Between two robot columns, 490 mm apart and 100 deep, a crossbeam guides and drives the working head. Let x run from mid-span, y rearward from the columns' front plane and z from mid-height. Column screws (M5) arrive at y 42 and 90, z ±44, with 6 mm pins at y 35, z ±30. Two 12 mm rails, 486 long, lie at z ±28; their blocks stand 13 high and must end at y 10. A NEMA 23 motor, 56 long, drives a belt from x 216 to an idler at x -237, and nothing may stick out more than 5 mm behind the columns. The head loads it with 87 N acting at y -172, and head cables have to cross inside, away from cold dust. They come in through the right column at y 62, z -37.5, and leave through the top at x -228, y 62, for a cable chain whose foot takes two M3 screws at x -202, y 33 and 51. The idler's rim reaches 3 mm past the beam's end, into a pocket in the left column. The home switch takes two M3 screws in front, at x -210.5 and -193.5, z 43.5; a hatch over the motor takes four behind, at x 171 and 223, z ±41. A key must reach the belt clamp's screws from below, at x -34.5 and -25.5, y 13.3. 300 are needed each year.

The head hangs well forward, so the load is mostly torsion: 87 N x 182 mm = 15.8 N m from the blocks' face. The section answers with a closed box behind a 6 mm web, and an open channel in front for rails and belt. It is extruded in 6063-T6, 106 mm high.

The box also houses motor and cables. It is 54 mm deep and the motor 56, so the back is cut open behind the motor, and the motor ends 1 mm inside the columns' rear plane. That window weakens the box only near one column.

Ribs carry the rails at y 23, and both seats are milled in one set-up. The motor's threads are 10 mm deep, through the web and 4 mm into the same ribs. The box narrows at its corners, which leaves solid metal for 15 mm of M5 thread at each end. Reamed holes beside them take the pins.

CAD program (CadQuery, mm):

```python
"""Beam."""

import cadquery as cq

BASE_W = 490
CABLE_WAY = 22
LEAD_WAY = 8.2
NEMA_PITCH = 47.14
NEMA_PILOT = 38.1
NEMA_HOLES = [(a * NEMA_PITCH / 2, b * NEMA_PITCH / 2) for a in (-1, 1) for b in (-1, 1)]
PILOT_BORE = NEMA_PILOT + 0.1
RAIL_12 = dict(w=12, h=8, pitch=25, top=13, gap=3, block_w=27, block_l=34.7, along=15, across=20, deep=3.5)  # miniature rail 12
SENSOR_PITCH = 17
OVERTRAVEL = 2  # from each end of the working travel to its buffer; a flag cuts its beam 1.5 before the buffer, so the switch is a limit too
BELT_PITCH = 3
SMALL_TEETH = 20
WEB_T = 6
CARRIAGE_Z = 33
X_IDLER_END = 8
IDLER_SLOT = 11.5
IDLER_SLACK = 1
CLAMP_PITCH = 9
JAW_ROW = -3.3
KEY_WAY = 7
X_BELT_L = 966
X_SPAN = (X_BELT_L - SMALL_TEETH * BELT_PITCH) / 2
TRAVEL = 400
STROKE = TRAVEL + 2 * OVERTRAVEL  # from buffer to buffer; 5.5 further on the X clamp would meet a pulley
COLUMN_D = 100
BEAM_H, BEAM_FRONT, BEAM_FLANGE, BEAM_BACK, WEB_BACK = 106, 2, 4, 3, 43
BEAM_SCREWS = [(y, s * 44) for y in (42, 90) for s in (-1, 1)]
BEAM_DOWELS = [(35, s * 30) for s in (-1, 1)]
BEAM_EXIT = (-228, 62)
X_RAIL_Z, X_RAIL_L = 28, 486
X_FACE = WEB_BACK - CARRIAGE_Z
X_SEAT = X_FACE + RAIL_12["top"]
X_IDLER = -BASE_W / 2 + X_IDLER_END
X_MOTOR = X_IDLER + X_SPAN
X_SENSOR = (-STROKE / 2, 43.5)
HATCH_W = 80
HATCH_SCREWS = [(x, s * 41) for x in (BASE_W / 2 - HATCH_W + 6, BASE_W / 2 - 22) for s in (-1, 1)]
HEAD_X = -19.5  # where the head stands on its travel
X_CLAMP = -10.5
X_CHAIN = dict(pitch=25, h=20, w=40, inside=30, fixed=11, moving=5)  # 15 x 30 inside
CHAIN_Y, CHAIN_BEND_X = 42, 100
CHAIN_START = CHAIN_BEND_X - X_CHAIN["fixed"] * X_CHAIN["pitch"]
TONGUE_HOLES = [(27, y) for y in (-9, 9)]
CLEAR = {3: 3.4, 4: 4.5, 5: 5.5, 6: 6.6, 8: 9}
LEAD_IN, PRESS = 0.5, 0.02  # a pin is pressed into a hole reamed PRESS under its size


def rail_holes(size, length):
    count = round(length / size["pitch"])
    return [(k - (count - 1) / 2) * size["pitch"] for k in range(count)]


def drill(plane, origin, spots, d, depth):
    """Plain, reamed or tapped holes, depth along the plane's normal; threads stand at their major diameter."""
    return cq.Workplane(plane, origin=origin).pushPoints(spots).circle(d / 2).extrude(depth)


JAW_SCREWS = [(s * CLAMP_PITCH / 2, JAW_ROW) for s in (-1, 1)]


def mirrored(half):
    return half + [(y, -z) for y, z in reversed(half)]


def profile(half):
    """The full length of the beam, from the upper half of a section in (y, z)."""
    return cq.Workplane("YZ", origin=(-BASE_W / 2, 0, 0)).polyline(mirrored(half)).close().extrude(BASE_W)


def along(spots):
    """Picks the lengthwise edges that pass through (y, z) or its mirror image."""
    return lambda e: any(abs(e.Center().y - y) < 0.01 and abs(abs(e.Center().z) - z) < 0.01 for y, z in spots)


def beam_body():
    """Open to the front for the guide, closed behind for motor and cables."""
    top, inner, web, back = BEAM_H / 2, BEAM_H / 2 - BEAM_FLANGE, WEB_BACK - WEB_T, COLUMN_D - BEAM_BACK
    pad_top, pad_bottom = X_RAIL_Z + 6.5, X_RAIL_Z - 7.5
    skin = (
        profile([
            (COLUMN_D, top), (BEAM_FRONT, top), (BEAM_FRONT, inner), (web, inner),
            (web, pad_top), (X_SEAT, pad_top), (X_SEAT, pad_bottom), (web, pad_bottom),
        ])
        .edges("|X")
        .filter(along([(COLUMN_D, top), (BEAM_FRONT, top), (BEAM_FRONT, inner), (web, pad_top), (web, pad_bottom)]))
        .fillet(1)
    )
    chamber = (
        profile([(back, 37), (85, 39), (85, inner), (47.5, inner), (47.5, 39), (WEB_BACK, 37)])
        .edges("|X")
        .filter(along([(back, 37), (85, inner), (47.5, inner), (WEB_BACK, 37)]))
        .fillet(1)
        .edges("|X")
        .filter(along([(85, 39), (47.5, 39)]))
        .fillet(2)
    )
    return skin.cut(chamber)


X_RAIL_SCREWS = [(x, s * X_RAIL_Z) for s in (-1, 1) for x in rail_holes(RAIL_12, X_RAIL_L)]
SENSOR_SCREWS = [(X_SENSOR[0] + s * SENSOR_PITCH / 2, X_SENSOR[1]) for s in (-1, 1)]
CHAIN_FOOT_SCREWS = [(CHAIN_START - u, CHAIN_Y + v) for u, v in TONGUE_HOLES]
X_LEAD_HOLE = (X_SENSOR[0] - 19, X_SENSOR[1])
BEAM_WINDOW = (BASE_W / 2 - 64, 32)

web = WEB_BACK - WEB_T
part = beam_body()

# both ends
for end, inward in ((-BASE_W / 2, 1), (BASE_W / 2, -1)):
    part = part.cut(drill("YZ", (end, 0, 0), BEAM_SCREWS, 5, inward * 15))
    part = part.cut(drill("YZ", (end, 0, 0), BEAM_DOWELS, 6 - PRESS, inward * 10))

# rail, sensor and its lead, from the front
part = part.cut(drill("XZ", (0, X_SEAT, 0), X_RAIL_SCREWS, 3, -6.5))
part = part.cut(drill("XZ", (0, web, 0), SENSOR_SCREWS, 3, -8))
part = part.cut(drill("XZ", (0, web, 0), [X_LEAD_HOLE], LEAD_WAY, -11))

# window in the back, open at the end
window = (
    cq.Workplane("XY")
    .box(BASE_W - BEAM_WINDOW[0], BEAM_BACK, 2 * BEAM_WINDOW[1], centered=(False, False, True))
    .edges("|Y")
    .fillet(6)
    .translate((BEAM_WINDOW[0], COLUMN_D - BEAM_BACK, 0))
)
part = part.cut(window)

# motor: pilot bore with its lead-in, and screws
lead_in = cq.Solid.makeCone(
    PILOT_BORE / 2 + LEAD_IN, PILOT_BORE / 2, LEAD_IN, cq.Vector(X_MOTOR, WEB_BACK, 0), cq.Vector(0, -1, 0)
)
part = part.cut(drill("XZ", (X_MOTOR, WEB_BACK, 0), [(0, 0)], PILOT_BORE, WEB_T))
part = part.cut(cq.Workplane(obj=lead_in))
part = part.cut(drill("XZ", (X_MOTOR, WEB_BACK, 0), NEMA_HOLES, 4, 10))

# hatch
part = part.cut(drill("XZ", (0, COLUMN_D, 0), HATCH_SCREWS, 3, 8))

# idler
part = part.cut(
    cq.Workplane("XZ", origin=(X_IDLER + IDLER_SLACK, web, 0)).slot2D(IDLER_SLOT, CLEAR[5]).extrude(-WEB_T)
)

# flanges: key ways to the belt clamp below, cable exit and chain foot above
key_ways = [(HEAD_X + X_CLAMP + u, X_FACE - z) for u, z in JAW_SCREWS]
part = part.cut(drill("XY", (0, 0, -BEAM_H / 2), key_ways, KEY_WAY, BEAM_FLANGE))
part = part.cut(drill("XY", (0, 0, BEAM_H / 2), [BEAM_EXIT], CABLE_WAY, -BEAM_FLANGE))
part = part.cut(drill("XY", (0, 0, BEAM_H / 2), CHAIN_FOOT_SCREWS, 3, -BEAM_FLANGE))

result = part
```
